- Holds a junction box on a robot's moving wrist.
- Datum: the wrist pivot, with x forward, y to the left and z up.
- The wrist offers two M8 threads in pads that face left at y 142. They are at x 225, z -112 and at x 270, z -120.
- The box's back lies in the plane x 331. It is screwed on from behind with four M6 screws at y 188 and 250, z 26 and 62.
- The box measures 225 x 125 x 110 mm, and weighs 2 kg with its cables. Its centre is at y 158, z 70.
- Allow 3 g in any direction.
- Occasional spray; 300 a year.

The pads face left and the box faces forward, so one right-angled fold joins the two planes. I cut the bracket from 8 mm S235 by laser, fold it once, tumble it and zinc-plate it.

The flat part lies on the pads and rises beside the wrist to the box's height. The folded part is 68 mm high and reaches 105 mm outward from the bend, which takes in all four M6 holes. They are 7 mm wide, and the M8 holes 9 mm, to take up the fold's tolerance.

The worst shake is sideways, across the plate: 2 × 3 × 9.81 = 59 N at 186 mm above the screws, or 11 N m. Over about 77 mm of plate left beside the holes, that is 13 MPa. The thickness is there to keep the box steady more than for strength.

The inner bend radius is 10 mm, 1.25 times the thickness.

CAD program (CadQuery, mm):

```python
"""Box bracket."""

import math
import cadquery as cq

CLEAR = {3: 3.4, 4: 4.5, 5: 5.5, 6: 6.6, 8: 9, 10: 11, 12: 13.5, 16: 17.5, 20: 22}


def polar(radius, angle, centre=(0, 0)):
    return (centre[0] + radius * math.cos(math.radians(angle)), centre[1] + radius * math.sin(math.radians(angle)))


def grid(us, vs):
    return [(u, v) for u in us for v in vs]


EAR_FACE = 142
BOX_BRACKET_SCREWS = [(225, -112), (270, -120)]

BEND_RADIUS = 1.25  # in thicknesses
BRACKET = 8
BOX_AT = (331, 158, 70)
BOX_HOLES = grid((188, 250), (26, 62))

# Drawn lying flat: x is the brief's x, y is its -z, and z is its y, counted from the pads' face at y 142.
fold = BOX_AT[0] - (1 + BEND_RADIUS) * BRACKET
inner = BEND_RADIUS * BRACKET
outer = inner + BRACKET
diagonal = math.sqrt(0.5)

# The shallow corner at (fold - 14, 20) is an arc of radius 10
turn = math.degrees(math.atan2(fold - 14 - 295, 142 - 20))
centre = (fold - 14 - 10, 20 - 10 * math.tan(math.radians(turn / 2)))

plate = (
    cq.Workplane("XY")
    .moveTo(200, 128)
    .lineTo(295, 142)
    .lineTo(*polar(10, turn, centre))
    .threePointArc(polar(10, turn / 2, centre), polar(10, 0, centre))
    .lineTo(fold - 14, -8)
    .lineTo(fold, -8)
    .lineTo(fold, -76)
    .lineTo(fold - 45, -76)
    .lineTo(200, 90)
    .close()
    .extrude(BRACKET)
    .edges("|Z").filter(lambda e: e.Center().y > 80)
    .fillet(12)
    .edges(cq.selectors.NearestToPointSelector((fold - 45, -76, BRACKET / 2)))
    .fillet(10)
)
screw_holes = (
    cq.Workplane("XY")
    .pushPoints([(x, -z) for x, z in BOX_BRACKET_SCREWS])
    .circle(CLEAR[8] / 2)
    .extrude(BRACKET)
)

# The bend and the upright flange
flange = (
    cq.Workplane("XZ", origin=(0, -8, 0))
    .moveTo(fold, 0)
    .threePointArc((fold + outer * diagonal, outer - outer * diagonal), (fold + outer, outer))
    .lineTo(fold + outer, outer + 105)
    .lineTo(fold + inner, outer + 105)
    .lineTo(fold + inner, outer)
    .threePointArc((fold + inner * diagonal, outer - inner * diagonal), (fold, BRACKET))
    .close()
    .extrude(68)
    .edges("|X and >Z")
    .fillet(8)
)
box_holes = (
    cq.Workplane("YZ", origin=(BOX_AT[0], 0, 0))
    .pushPoints([(-z, y - EAR_FACE) for y, z in BOX_HOLES])
    .circle(7 / 2)
    .extrude(-BRACKET)
)

result = plate.cut(screw_holes).union(flange.cut(box_holes))
```
